An indoor robot carries its tray and head on one upright column, 1,000 a year. Heights count from the floor. The column stands between two horizontal end plates, from 183 to 646 mm, and is welded to both; each plate is 68 mm front to rear and 100 wide, with a 36 x 44 window in its middle. Leads up to 4 mm thick come in from the rear at 255 to 280 mm, climb out through the upper window and must stay accessible along the way. The column's front face, 9 mm behind the plates' front edge, takes two M4 screws through it on the centre line at 385 and 425, for the body covers. It also takes two M4 threads, 30 apart, at 304, for a camera. The worst load is a 50 N push from any side, 950 mm up.

The push bends the foot with 50 N x (0.95 - 0.183) m = 38 N m. A channel bent from 1.5 mm S235 sheet takes that easily. It is 60 mm wide and 50 deep, with a section modulus of 1,870 mm³ in its weaker direction, so the stress is 21 MPa.

A closed tube would be stiffer in twist, but the leads would have to be threaded blind. The channel is open to the rear, so they can be laid in and clipped to its sides, and its hollow is wide enough for both end windows to open into it.

The flat web gives the covers and the camera a common face. It has two 5.5 mm holes for the covers' screws and two 5.4 mm holes for M4 clinch nuts, because 1.5 mm sheet is too thin to tap. Laser cutting and two bends need no special tool. The ends are square for the weld.

The model, in CadQuery:

```python
"""Spine. A channel along y, its web on z = 0. y points up from the foot, which is 183 above the floor, and z points to the rear."""

import cadquery as cq

SIDES = (-1, 1)
CLEAR = {2: 2.4, 3: 3.4, 4: 4.5, 5: 5.5, 6: 6.6}  # ISO 273, medium
CLINCH = {3: (4.2, 6.3, 1.5), 4: (5.4, 7.9, 2), 5: (6.4, 8.7, 2), 6: (8.7, 11, 4)}  # shank, body, height
SKIRT_TOP = 66
SHELL_SCREWS_Z = (385, 425)
CHASSIS_Z = SKIRT_TOP
CHASSIS_T = 5
CHASSIS_TOP = CHASSIS_Z + CHASSIS_T
LOW_PILLAR = 43
HIGH_PILLAR = 60
DECK_Z = CHASSIS_TOP + LOW_PILLAR
DECK_T = 2
DECK_TOP = DECK_Z + DECK_T
TOP_Z, TOP_T = DECK_TOP + HIGH_PILLAR, 3
SPINE_Z = TOP_Z + TOP_T
SPINE_DEPTH = 50
SPINE_W = 60
SPINE_T = 1.5
SPINE_BEND_R = 1.5  # inside
FLANGE_T = 4
SHELF_Z = 650
SPINE_L = SHELF_Z - SPINE_Z - 2 * FLANGE_T
CAMERA_SCREW_Y = 15
CAMERA_BRACKET_Z = 304


foot = SPINE_Z + FLANGE_T

inside = (
    cq.Workplane("XY", origin=(0, 0, SPINE_T))
    .box(SPINE_W - 2 * SPINE_T, SPINE_L, SPINE_DEPTH - SPINE_T, centered=(True, False, False))
    .edges("|Y and <Z")
    .fillet(SPINE_BEND_R)
)
channel = (
    cq.Workplane("XY")
    .box(SPINE_W, SPINE_L, SPINE_DEPTH, centered=(True, False, False))
    .edges("|Y and <Z")
    .fillet(SPINE_BEND_R + SPINE_T)
    .cut(inside)
)

web = (
    cq.Workplane("XY")
    .pushPoints([(0, z - foot) for z in SHELL_SCREWS_Z])
    .circle(CLEAR[5] / 2)
    .extrude(SPINE_T)
    .pushPoints([(s * CAMERA_SCREW_Y, CAMERA_BRACKET_Z - foot) for s in SIDES])
    .circle(CLINCH[4][0] / 2)
    .extrude(SPINE_T)
)

result = channel.cut(web)
```
